Container for a sealed six-cell 12 V car battery, 500,000 a year. Datum: middle of the base, y lengthwise, z up. At most 306 × 192 mm in plan.

- Clamp ledges along both long sides: 7.5 deep, 11 high at the edge, rising to 16.
- Six plate stacks, wet with sulphuric acid, stand at z = 3.5. Each is 162.6 wide, 37 thick at its foot and 39 at z = 119, and pushes outward with about 720 N. Gas adds 20 kPa.
- The polypropylene lid is 178.6 × 282.6 inside its skirt and seals at z = 152.5, with partitions at y = 0, ±42.7, ±85.4.
- A lead joint, 11 wide and 12.6 high, crosses each partition at z = 139, x = ±47.5 in turn.
- At each end a strap leg, 37 × 2.6, slides down 78, its back at y = 145.4. Its barb, 14.4 wide, reaches y = 150.2 and must catch at z = 141 under 300 N.

Acid and a polypropylene lid point to polypropylene, injection moulded: it resists the acid and welds to the lid without glue or gasket. Rim and partitions are moulded 1 mm higher, for the hot plate to melt.

The cells widen upward at 0.5° a side, which frees the core and follows the stacks. Partitions thin from 4.1 mm at the floor to 1.5 at the seam. Their holes are punched afterwards, with punch and die let down into the cells on either side, because outside slides cannot reach them.

Stacks on both sides of a partition balance; nothing backs the end walls. Each is 4.4 mm thick with 25 inner ribs, 11 deep. A solid wall as stiff would be about 13 mm and slow to cool. For the same reason seven pockets core out each foot from below, leaving 2.3 mm walls.

A bridge at each end holds the strap. Its lip overlaps the barb by 1.9 mm. Even at 1.5 it bears 300 / (14.4 × 1.5) = 14 MPa.

The model, in build123d:

```python
"""Case."""

import math
from build123d import *

DRAFT = 0.5
SLOPE = math.tan(math.radians(DRAFT))
CASE_X, CASE_Z, CASE_R = 90, 152.5, 2.5
CASE_Y, LEDGE_Y = 142, 153  # Group 65 length
FOOT_X, FOOT_EDGE_Z, FOOT_ROOT_Z = 92, 11, 16  # Group 65 hold-down ledge
WAIST_X, WAIST_Z, BELLY_Z = 84.5, 24, 56
FOOT_POCKETS, FOOT_PITCH, FOOT_T = 7, 39.5, 2.3
BAND, BAND_Z, RIM_INSET = 0.3, 138.5, 1
LEDGE_Z0, LEDGE_Z1, LEDGE_X, LEDGE_END_X, SHELF_T = 130.5, 144.5, 55, 80, 2
SHELF_FALL = [(LEDGE_END_X, 140), (77, 140), (71, LEDGE_Z1 - SHELF_T)]
CHEEK_X, WEB_X, POCKET_R, COVE_R, GUSSET_T, GUSSET_H = 20.5, 51.5, 1.5, 2, 1.6, 11
MARKS, MARK_DEPTH = [(33, 1.4, 141), (26, 1, 136.8), (19, 0.8, 133.2)], 0.6  # grooves in the bridge: length, width, z
SLOT_X = 18.9
LIP_Z, LIP_Y, SLOT_Y, RAIL_X, RAIL_Y, RAIL_W = 141, 148.3, 150.4, 9.9, 145, 2.4  # inside the bridge
LEAD_IN_H, LEAD_IN, LIP_BEVEL = 5, 0.8, 1.5
MELT = 1
FLASH_W = 1
CASE_FLASH_T = 0.45
CASE_FLASH_H = 2.4
CELLS, PITCH, PARTITION_T, FLOOR_T, CELL_R, INNER_R = 6, 42.7, 1.5, 3.5, 1.5, 0.8
CELL_YS = [(k - (CELLS - 1) / 2) * PITCH for k in range(CELLS)]
PARTITION_YS = [y + PITCH / 2 for y in CELL_YS[:-1]]
CELL_ROWS = [(FLOOR_T, 81.3), (WAIST_Z, 81.5), (BELLY_Z, 86.2), (CASE_Z + MELT, 87.1)]  # z, x
RIBS, RIB_PITCH, RIB_W, RIB_H, RIB_LEAD = 12, 12, 1.5, 0.8, 10
END_RIBS, END_RIB_PITCH, END_ROOM, END_RIB_LEAD = 25, 6, 10.3, 8  # the end walls take the thrust of the stacks on deeper ribs
PLATE_H = 116
LUG_X = 47.5
MAT_T = 1.5
POS_Z = FLOOR_T + MAT_T
BAR_Z = POS_Z + PLATE_H + 5
WELD_W = 11
WELD_L = 12.6
WELD_H = 13
SIDES = [(-1) ** k for k in range(CELLS)]  # of each cell's positive lugs; they alternate, so that the joints zigzag
WELDS = [(side * LUG_X, y, BAR_Z + WELD_H) for side, y in zip(SIDES, PARTITION_YS)]
SKIRT_PLAY = 0.3
LID_DRAFT = 1
EYE_X = 9.2
FRONT = (Align.CENTER, Align.MIN)
REAR = (Align.CENTER, Align.MAX)


def end_y(z):
    return CASE_Y - (LEDGE_Z1 - z) * SLOPE


def cell_y(z):
    return (PITCH - PARTITION_T) / 2 - (CASE_Z - z) * SLOPE


def cell_plan(x, partition_t):
    """The six cells from above, x to each side."""
    with BuildSketch() as plan:
        for y, way in zip(CELL_YS, (-1, *[0] * (CELLS - 2), 1)):
            with Locations((0, y + way * END_ROOM / 2)):
                RectangleRounded(2 * x, PITCH - partition_t + abs(way) * END_ROOM, CELL_R)
    return plan.sketch


def weld_land(x, partition_t, z, height):
    """A layer on the rim and the partitions, with the cells left open."""
    cells = cell_plan(x, partition_t)
    with BuildPart() as land:
        with BuildSketch(Plane.XY.offset(z)):
            RectangleRounded(2 * (CASE_X - RIM_INSET - SKIRT_PLAY), 2 * (CASE_Y - RIM_INSET - SKIRT_PLAY), CASE_R)
            add(cells, mode=Mode.SUBTRACT)
        extrude(amount=height)
    return land.part


def cell_rib(*rows):
    """An upright rib that the stack bears on; rows: z, and how far its crest stands in from the place of a partition's face."""
    with BuildPart() as rib:
        for z, height in ((FLOOR_T, RIB_H), (BAR_Z - RIB_LEAD, RIB_H), *rows):
            with BuildSketch(Plane.XY.offset(z)), Locations((0, cell_y(z) - height)):
                Rectangle(RIB_W + 2.2 * (BAR_Z - z) * SLOPE, END_ROOM + 2 * RIB_H, align=FRONT)
        loft(ruled=True)
    return rib.part


def cell_room(end=False):
    """One cell, less its ribs; those on the two faces of a partition are staggered. The last cell has room for the end wall's."""
    more, rib, top = END_ROOM * end, cell_rib((BAR_Z, -0.1)), CASE_Z - CASE_FLASH_H
    end_rib = cell_rib((BAR_Z, 0), (top - END_RIB_LEAD, 0), (top, -END_ROOM - 0.1))
    with BuildPart() as room:
        for z, x in CELL_ROWS:
            with BuildSketch(Plane.XY.offset(z)), Locations((0, more / 2)):
                RectangleRounded(2 * x, 2 * cell_y(z) + more, CELL_R)
        loft(ruled=True)
        fillet(room.edges().group_by(Axis.Z)[0], INNER_R)
        with PolarLocations(0, 1 if end else 2, start_angle=180), Locations((RIB_PITCH / 4, 0)), GridLocations(RIB_PITCH, 0, RIBS, 1):
            add(rib, mode=Mode.SUBTRACT)
        if end:
            with GridLocations(END_RIB_PITCH, 0, END_RIBS, 1):
                add(end_rib, mode=Mode.SUBTRACT)
    return room.part


def foot_pocket():
    """Cores the right foot out from below, under its sloping top."""
    with BuildPart() as pocket:
        with BuildSketch(), Locations((FOOT_X - FOOT_T, 0)):
            RectangleRounded(FOOT_X - FOOT_T - WAIST_X + 0.5, FOOT_PITCH - FOOT_T, 1, align=(Align.MAX, Align.CENTER))
        extrude(amount=FOOT_ROOT_Z, taper=LID_DRAFT)
        split(bisect_by=Plane((WAIST_X, 0, FOOT_ROOT_Z - 1.2 * FOOT_T), z_dir=(FOOT_EDGE_Z - FOOT_ROOT_Z, 0, WAIST_X - FOOT_X)))
    return pocket.part


def end_ledge():
    """The ribbed ledge and bridge of the far end wall, with the band that runs on along the sides."""
    root, low, high, web = CASE_Y - 1, LEDGE_Z0 + SHELF_T, LEDGE_Z1 - SHELF_T, WEB_X + SHELF_T / 2
    with BuildPart() as gusset:
        with BuildSketch():
            Trapezoid(GUSSET_T, LEDGE_Y - root, 90 - 1.5 * DRAFT, align=FRONT)
        extrude(amount=-GUSSET_H, taper=1.5 * DRAFT)
        split(bisect_by=Plane((0, 0, -GUSSET_H), z_dir=(0, -GUSSET_H, LEDGE_Y - root - 1)))
    with BuildPart() as ledge:
        with BuildSketch(Plane.XY.offset(BAND_Z)) as plan:
            x, y = CASE_X + BAND, CASE_Y + BAND
            Polygon((-x, 0), (x, 0), (x, y), (LEDGE_X, LEDGE_Y), (-LEDGE_X, LEDGE_Y), (-x, y), align=None)
            fillet(plan.vertices().group_by(Axis.Y)[1], CASE_R)
        extrude(amount=LEDGE_Z1 - BAND_Z)
        with BuildSketch(Plane.XY.offset(LEDGE_Z0 - COVE_R)):
            Polygon((-LEDGE_END_X - 3, root), (LEDGE_END_X + 3, root), (LEDGE_X, LEDGE_Y), (-LEDGE_X, LEDGE_Y), align=None)
        extrude(amount=BAND_Z - LEDGE_Z0 + COVE_R)
        with BuildSketch(Plane.YZ), Locations((CASE_Y - BAND, LEDGE_Z0)):
            RectangleRounded(2 * GUSSET_H, GUSSET_H, COVE_R, align=(Align.MIN, Align.MAX))
        extrude(amount=CASE_X, both=True, mode=Mode.SUBTRACT)
        with BuildSketch(Plane.XZ.offset(-root)) as pockets:
            Polygon((web, low), (CASE_X, low), (CASE_X, BAND_Z), (LEDGE_END_X, BAND_Z), *SHELF_FALL, (web, high), align=None)
            fillet(pockets.vertices().group_by(Axis.X)[0], POCKET_R)
            with Locations((CHEEK_X, low)):
                RectangleRounded(web - SHELF_T - CHEEK_X, high - low, POCKET_R, align=Align.MIN)
            mirror(about=Plane.YZ)
        extrude(amount=root - LEDGE_Y - 1, taper=-DRAFT, mode=Mode.SUBTRACT)
        with Locations([(way * x, root, LEDGE_Z0) for x in (CHEEK_X - GUSSET_T / 2, WEB_X) for way in (1, -1)]):
            add(gusset.part)
        with BuildSketch(Plane.XZ.offset(-LEDGE_Y)):
            for length, width, z in MARKS:
                with Locations((0, z)):
                    SlotOverall(length, width)
        extrude(amount=MARK_DEPTH, taper=25, mode=Mode.SUBTRACT)
        # the strap's slot: two rails on the wall, and a lip at the top for the barb
        for z0, z1, front, taper in ((LEDGE_Z0 - COVE_R, LIP_Z, SLOT_Y, DRAFT), (LIP_Z, LEDGE_Z1, LIP_Y, -DRAFT)):
            with BuildSketch(Plane.XY.offset(z0)):
                with Locations((0, front)):
                    Rectangle(2 * SLOT_X, front - root + 1, align=REAR)
                with Locations((0, RAIL_Y)), GridLocations(2 * RAIL_X + RAIL_W, 0, 2, 1):
                    Rectangle(RAIL_W, RAIL_Y - root, align=REAR, mode=Mode.SUBTRACT)
            extrude(amount=z1 - z0, taper=taper, mode=Mode.SUBTRACT)
        # its flared mouth leads the barb and the shoulders back in when the strap is pulled up
        for z, back, front, width in ((LEDGE_Z0, CASE_Y + LEAD_IN, SLOT_Y + LEAD_IN, 2 * LEAD_IN), (LEDGE_Z0 + LEAD_IN_H, RAIL_Y + 0.2, SLOT_Y - 0.2, LEAD_IN)):
            with BuildSketch(Plane.XY.offset(z)), Locations((0, back)):
                Rectangle(2 * (RAIL_X + RAIL_W) + width, front - back, align=FRONT)
        loft(mode=Mode.SUBTRACT)
        # the lip's bevel leads the barb in, and lets a thumb at the tongue's pad
        for z, more in ((LEDGE_Z1 - LIP_BEVEL, -0.1), (LEDGE_Z1, LIP_BEVEL)):
            with BuildSketch(Plane.XY.offset(z)), Locations((0, RAIL_Y + 1)):
                Rectangle(2 * (EYE_X + more), LIP_Y - RAIL_Y - 1 + more, align=FRONT)
        loft(mode=Mode.SUBTRACT)
    return ledge.part


welded = True
holes = True

ledge, room, end_room, pocket = end_ledge(), cell_room(), cell_room(end=True), foot_pocket()
flash = weld_land(CELL_ROWS[-1][1] - FLASH_W, PARTITION_T + 2 * CASE_FLASH_T, CASE_Z - CASE_FLASH_H, CASE_FLASH_H)
with BuildPart() as case:
    for z, x in ((0, FOOT_X), (FOOT_EDGE_Z, FOOT_X), (FOOT_ROOT_Z, WAIST_X), (WAIST_Z, WAIST_X), (BELLY_Z, CASE_X), (LEDGE_Z1, CASE_X)):
        with BuildSketch(Plane.XY.offset(z)):
            RectangleRounded(2 * x, 2 * end_y(z), CASE_R)
    loft(ruled=True)
    with PolarLocations(0, 2):
        add(ledge)
    with BuildSketch(Plane.XY.offset(LEDGE_Z1)):
        RectangleRounded(2 * (CASE_X - RIM_INSET), 2 * (CASE_Y - RIM_INSET), CASE_R)
    extrude(amount=CASE_Z - LEDGE_Z1 + (0 if welded else MELT), taper=DRAFT)
    with GridLocations(0, PITCH, 1, CELLS - 2):
        add(room, mode=Mode.SUBTRACT)
    with PolarLocations(0, 2), Locations((0, CELL_YS[-1])):
        add(end_room, mode=Mode.SUBTRACT)
    with GridLocations(0, FOOT_PITCH, 1, FOOT_POCKETS), PolarLocations(0, 2):
        add(pocket, mode=Mode.SUBTRACT)
    if holes:
        with BuildSketch(*[Plane(at, x_dir=(0, 0, 1), z_dir=(0, 1, 0)) for at in WELDS]):
            SlotOverall(WELD_L, WELD_W)
        extrude(amount=PARTITION_T, both=True, mode=Mode.SUBTRACT)
    if welded:
        add(flash)

result = case.part
```
